This part fixes a small pneumatic slide to the customer's machine and holds its three standing rods. Heights count from the mounting face; x and y from the piston rod's axis.

- Machine: four M5 socket screws, put in from above, at x ±13.5, y -12 and -28. Crossed keys 6 mm wide and 1.5 mm high, centred at y -20, run along x and y.
- Two 12 mm guide rods at x ±19.5, y 0. Their shoulders stand at height 20, with 9 mm spigots 5 mm long below and M5 threads in the ends.
- One 5 mm piston rod on a 7 x 0.5 mm washer, its end at height 7.5 with an M3 thread. It must float 0.3 mm sideways until tightened. A spanner reaches its flats, at heights 16.5 to 19.5, from behind.

The moving body comes down to height 25. Loads are 20 N sideways at height 180, and 161 N down or 145 N up on the piston rod. Footprint within 65 x 60 mm. 1,200 a year.

The three rods must stand parallel and correctly spaced, so their seats are milled in the same setup as the outline, from 6061-T6. The mounting face and keyways follow. Aluminium is ample: the side load gives only 3.6 N m at the mounting face.

The guide seats are 9 mm wide and 5.5 mm deep, half a millimetre more than the spigots, so the shoulders land first. M5 screws come up from counterbores 6 mm deep.

A pocket 26 mm wide and 12 mm deep opens to the back and lets the spanner in. It leaves 1.7 mm of wall at the mouth of each guide seat. In its floor a 7.6 mm recess gives the washer 0.3 mm each way, and a 3.6 mm hole does the same for the M3 screw. That screw's counterbore is 5 mm deep, so a 3 mm head stays 2 mm above the mounting face, clear of the key.

The machine's screws sink into 8 mm counterbores, below the body's path. The keyways are 1.7 mm deep for 1.5 mm keys.

CAD program (CadQuery, mm):

```python
"""Block."""

import cadquery as cq

FRONT_W, REAR_W = 43, 55
FRONT_Y = -34.5
STEP_Y = -10.5
GUIDE_X = 19.5
LEAD = 0.3  # lead-in chamfer
M5_CLEAR = 5.5
M5_CBORE = 9.5
BLOCK_H, BLOCK_BACK_Y, BLOCK_CORNER_R, BLOCK_STEP_R = 20, 17, 0.8, 3.2
MOUNT_Y, MOUNT_PITCH_X, MOUNT_PITCH_Y = -20, 27, 16  # for four ISO 4762 M5 screws
MOUNT_CBORE_DEPTH = 8
KEYWAY_W, KEYWAY_DEPTH = 6, 1.7  # for the host machine's locating keys
POCKET_W, POCKET_Y = 26, -6
POCKET_FLOOR, POCKET_R = 8, 4.5
GUIDE_SCREW_Z, ROD_SCREW_Z, ROD_CBORE_D = 6, 5, 6.2
ROD_SCREW_HOLE, ROD_SEAT_D, ROD_SEAT_DEPTH = 3.6, 7.6, 1  # the piston rod floats 0.3 each way until its screw is tightened
SPIGOT_D = 9
SEAT_DEPTH = 5.5
GUIDES = [(-GUIDE_X, 0), (GUIDE_X, 0)]


def mirrored(half):
    """The corners of a symmetric outline, from those of its right half."""
    return half + [(-x, y) for x, y in reversed(half)]


def turned(section):
    """A solid of revolution about z through (diameter, z)."""
    return (
        cq.Workplane("XZ")
        .polyline([(d / 2, z) for d, z in section])
        .close()
        .revolve(360, (0, 0), (0, 1))
    )


def seat(d, depth):
    """A flat-bottomed seat with a lead-in that runs down from z = 0."""
    return turned([(0, 0), (d + 2 * LEAD, 0), (d, -LEAD), (d, -depth), (0, -depth)])


BLOCK_CORNERS = mirrored([(FRONT_W / 2, FRONT_Y), (FRONT_W / 2, STEP_Y),
                          (REAR_W / 2, STEP_Y), (REAR_W / 2, BLOCK_BACK_Y)])

guide_seat, rod_seat = seat(SPIGOT_D, SEAT_DEPTH), seat(ROD_SEAT_D, ROD_SEAT_DEPTH)

step_corners = cq.selectors.BoxSelector(
    (-FRONT_W / 2 - 1, STEP_Y - 1, 0), (FRONT_W / 2 + 1, STEP_Y + 1, BLOCK_H)
)
pocket = (
    cq.Workplane("XY")
    .box(POCKET_W, 2 * BLOCK_BACK_Y, BLOCK_H, centered=(True, False, False))
    .edges("|Z")
    .fillet(POCKET_R)
    .translate((0, POCKET_Y, POCKET_FLOOR))
)
keyways = (
    cq.Workplane("XY", origin=(0, MOUNT_Y, 0))
    .rect(KEYWAY_W, 2 * REAR_W)
    .extrude(KEYWAY_DEPTH)
    .union(
        cq.Workplane("XY", origin=(0, MOUNT_Y, 0))
        .rect(REAR_W, KEYWAY_W)
        .extrude(KEYWAY_DEPTH)
    )
)

block = (
    cq.Workplane("XY")
    .polyline(BLOCK_CORNERS)
    .close()
    .extrude(BLOCK_H)
    .edges("|Z and (<Y or >Y or <X or >X)")
    .fillet(BLOCK_CORNER_R)
    .edges("|Z")
    .edges(step_corners)
    .fillet(BLOCK_STEP_R)
    .cut(pocket)
    .cut(keyways)
)
block = (
    block.faces(">Z")
    .workplane(origin=(0, MOUNT_Y, BLOCK_H))
    .rarray(MOUNT_PITCH_X, MOUNT_PITCH_Y, 2, 2)
    .cboreHole(M5_CLEAR, M5_CBORE, MOUNT_CBORE_DEPTH)
)
for x, y in GUIDES:
    block = block.cut(guide_seat.translate((x, y, BLOCK_H)))
block = block.cut(rod_seat.translate((0, 0, POCKET_FLOOR)))
block = (
    block.faces("<Z")
    .workplane(origin=(0, 0, 0))
    .pushPoints(GUIDES)
    .cboreHole(M5_CLEAR, M5_CBORE, GUIDE_SCREW_Z)
    .faces("<Z")
    .workplane(origin=(0, 0, 0))
    .cboreHole(ROD_SCREW_HOLE, ROD_CBORE_D, ROD_SCREW_Z)
)

result = block
```
